Design the plain bearing at the lower mouth of a telescopic leg's middle tube. That tube is drawn aluminium, 30 mm outside with a 1.2 mm wall. An anodised aluminium tube, 25 mm outside, slides through it by hand over 380 mm.

Datum is the middle tube's lower end. The bearing must stay put when hit from both sides: a 40 mm collar on the sliding tube closes against it from below, and a guide ring on that tube's top, 27.2 mm outside, stops on it from above. It may reach 60 mm up into the tube, and must not stand out beyond the tube's 30 mm outside.

The leg carries up to 455 N along its length, and sideways knocks at the foot. Expect rain, grit and -40 to +55 °C. The drawn tubes vary, so allow for that.

The space between the two tubes is only 27.6 mm less 25 mm, or 1.3 mm a side, so this has to be a thin sleeve. It is turned from 6061-T6 tube and hard-anodised where the other tube slides; the outside stays bare for bonding. Being aluminium, it keeps its play in frost and heat.

The bore is 25.3 mm, which gives a drawn tube 0.3 mm of play. The outside is 27.2 mm, leaving 0.4 mm for the middle tube's bore and the adhesive. That makes the wall 0.95 mm.

A flange, 30 mm across and 1.5 mm thick, lies on the tube's end. It takes the collar's knock, so the bond doesn't. The sleeve goes 50 mm up the tube; over the whole 51.5 mm bore, 0.3 mm of play lets the leg tilt by about 0.33° in the bush alone. Its upper end is the stop for the guide ring. Small chamfers lead the tubes in.

The model, in build123d:

```python
"""Leg bush."""

from functools import cache
from build123d import *

TUBE_SLIDE = 0.3
TUBE_INSIDE = 0.4
LEAD = 0.3  # chamfer at both ends, inside and out
CENTRE_D, CENTRE_WALL = 30, 1.2
INNER_D = 25
BUSH_FLANGE = 1.5
BUSH_L = 50


def half_section(*points):
    """A turned outline of (r, z) points; a third number chamfers that corner."""
    outline = []
    for before, here, after in zip(points[-1:] + points[:-1], points, points[1:] + points[:1]):
        corner = Vector(here[:2])
        outline += [corner + (Vector(other[:2]) - corner).normalized() * here[2] for other in (before, after)] if len(here) > 2 else [corner]
    return Face(Wire.make_polygon([(p.X, 0, p.Y) for p in outline]))


def turn(*points, mode=Mode.ADD):
    revolve(half_section(*points), Axis.Z, mode=mode)


SLEEVE_R, SLEEVE_BORE_R = (CENTRE_D - TUBE_INSIDE) / 2 - CENTRE_WALL, (INNER_D + TUBE_SLIDE) / 2


@cache
def make_leg_bush():
    """Bonded into the centre tube's foot; the inner tube slides in it. Origin under the flange, 1.5 mm below the centre tube's end; z points up the leg."""
    top = BUSH_FLANGE + BUSH_L
    with BuildPart() as bush:
        turn((SLEEVE_BORE_R, 0, LEAD), (CENTRE_D / 2, 0, LEAD), (CENTRE_D / 2, BUSH_FLANGE), (SLEEVE_R, BUSH_FLANGE), (SLEEVE_R, top, LEAD), (SLEEVE_BORE_R, top, LEAD))
    return bush.part


result = make_leg_bush()
```
